A fan's head swings from side to side on a vertical pivot between its motor and a plastic neck. Heights are from the neck's top face.

- Neck: greased bore 12.2 mm, 35.5 mm deep. The face round it is flat, 32 x 40 mm. The link that swings the head moves just above this face, and its edge comes within 8 mm of the pivot's axis.
- Motor: a metal lug whose underside is at +3 mm, with a bore of 11.96 mm, 14 mm deep. The pivot is fixed in it for good.
- A 3.5 mm screw crosses the neck at −27 mm, its axis 6.65 mm from the pivot's. It must keep the head from lifting out, but let it turn.
- Loads: 30 N of head weight; 35 N upward when the fan is lifted by its head; 3 Nm of bending.
- Swing: 81°, five to six times a minute, for years.
- Quantity: 300,000 a year.

This is a plain steel pin with a collar, and at this volume cold heading makes it without waste: the collar is upset from the wire and the groove rolled. Zinc plating protects it.

The 12 mm shank runs 35 mm deep in the neck, which keeps the head from rocking. The 15 mm collar, 3 mm thick, sets the gap between neck and motor and carries the weight. On the ring between 12.2 and 15 mm, 30 N is only 0.5 MPa. The upper 13 mm presses into the motor's lug.

The groove is 9.6 mm across and 3.8 mm wide. The screw's shank lies 1.1 mm inside the post's surface, with 0.1 mm to the groove's floor, so it holds the head down without braking it. If the full 3 Nm reached the groove, the stress would be 3,000 / 87 = 34.5 MPa, which is low for steel.

The model, in CadQuery:

```python
"""Swivel post."""

import cadquery as cq

POST_D, POST_L, POST_COLLAR, POST_KNURL = 12, 35, 3, 13
GROOVE_AT, GROOVE_D, GROOVE_W = 27, 9.6, 3.8

POST_PROFILE = [(0, -POST_L), (POST_D / 2 - 0.6, -POST_L), (POST_D / 2, 0.6 - POST_L), (POST_D / 2, 0), (7.5, 0), (7.5, POST_COLLAR), (POST_D / 2, POST_COLLAR),
                (POST_D / 2, POST_COLLAR + POST_KNURL - 0.6), (POST_D / 2 - 0.6, POST_COLLAR + POST_KNURL), (0, POST_COLLAR + POST_KNURL)]

groove = (
    cq.Workplane("XY", origin=(0, 0, -GROOVE_AT - GROOVE_W / 2))
    .circle(POST_D)
    .circle(GROOVE_D / 2)
    .extrude(GROOVE_W)
)

post = (
    cq.Workplane("XZ")
    .polyline(POST_PROFILE)
    .close()
    .revolve(360, (0, 0, 0), (0, 1, 0))
    .cut(groove)
)

result = post
```
